Design the housing that hangs a suction cup on a fixed steel ball of 17.9 mm, so that the cup can tilt 10 degrees all round under 0.5 kN. Taking the ball's centre as zero, the ball is cut flat at -6.5 mm, and a 9 mm neck leaves upward to a 13 mm collar, which must pass up through the housing at assembly. A guide plate with a 22 mm centre hole has its underside at +9 mm and rests on the housing. A cover disc closes it at -10 mm, with a 17 mm rubber disc, 4 mm thick, on it. Three M4 screws on a 31 mm circle run from the cover into the plate. A coil spring with a 46 mm bore surrounds everything. It runs without oil; 40 a year.

The cup pulls the housing down, so the bearing face must lie over the ball, and the ball must enter from below. That gives an 18 mm bore ending in a spherical seat with a 13.5 mm throat. The ring left for bearing is about 108 mm², so 500 N presses with 4.6 MPa. Brass takes that dry against steel, and it turns quickly: outside, bore and seat come in one chucking.

Above the throat the hole opens to 18.7 mm, and the neck keeps about 0.9 mm of clearance at 10 degrees. A 21.7 mm spigot, 2 mm high, centres the guide plate.

The body is 19 mm high, to fill the space between cover and plate. Its 44 mm diameter goes inside the spring with 1 mm all round. The screw holes then have 4.25 mm of brass on both sides.

CAD program (CadQuery, mm):

```python
"""Swivel seat. The ball comes in from below and carries the spherical seat; the spigot centres the seat in the guide plate.
The solid's z = 0 is its underside, 10 mm below the ball's centre; the constants that end in _Z are heights above the sheet under the cup."""

from math import acos, cos, radians, sin, sqrt
import cadquery as cq

CLEAR = {4: 4.5, 5: 5.5, 6: 6.6, 8: 9}  # ISO 273 medium
CUP_T = 15
CUP_Z = 9
CUP_TOP = CUP_Z + CUP_T
GUIDE_Z = 62
GUIDE_PILOT = 22
RISE = 15
BALL_Z = 53
SEAT_D, SEAT_BORE, SEAT_SPIGOT_H, SEAT_PLAY, SEAT_EDGE = 44, 18, 2, 0.3, 0.5
SEAT_THROAT, SEAT_THROAT_L, SEAT_MOUTH = 13.5, 1, 18.7
SEAT_PCD = 31
SEAT_SCREW = 4
COVER_T = 4
COVER_Z = CUP_TOP + RISE
SEAT_Z = COVER_Z + COVER_T
SEAT_H = GUIDE_Z - SEAT_Z
SEAT_HOLES = [(SEAT_PCD / 2 * cos(radians(a)), SEAT_PCD / 2 * sin(radians(a))) for a in (0, 120, 240)]

centre, radius, spigot, top = BALL_Z - SEAT_Z, SEAT_BORE / 2, (GUIDE_PILOT - SEAT_PLAY) / 2, SEAT_H + SEAT_SPIGOT_H
throat = (SEAT_THROAT / 2, centre + sqrt(radius**2 - (SEAT_THROAT / 2) ** 2))
half = acos(throat[0] / radius) / 2
seat = (
    cq.Workplane("XZ")
    .moveTo(radius, centre)
    .threePointArc((radius * cos(half), centre + radius * sin(half)), throat)
    .lineTo(SEAT_THROAT / 2, throat[1] + SEAT_THROAT_L)
    .lineTo(SEAT_MOUTH / 2, top)
    .lineTo(spigot - SEAT_EDGE, top)
    .lineTo(spigot, top - SEAT_EDGE)
    .lineTo(spigot, SEAT_H)
    .lineTo(SEAT_D / 2 - SEAT_EDGE, SEAT_H)
    .lineTo(SEAT_D / 2, SEAT_H - SEAT_EDGE)
    .lineTo(SEAT_D / 2, SEAT_EDGE)
    .lineTo(SEAT_D / 2 - SEAT_EDGE, 0)
    .lineTo(radius + SEAT_EDGE, 0)
    .lineTo(radius, SEAT_EDGE)
    .close()
    .revolve(360, (0, 0, 0), (0, 1, 0))
    .faces(">Z")
    .workplane(origin=(0, 0, 0))
    .pushPoints(SEAT_HOLES)
    .hole(CLEAR[SEAT_SCREW])
)

result = seat
```
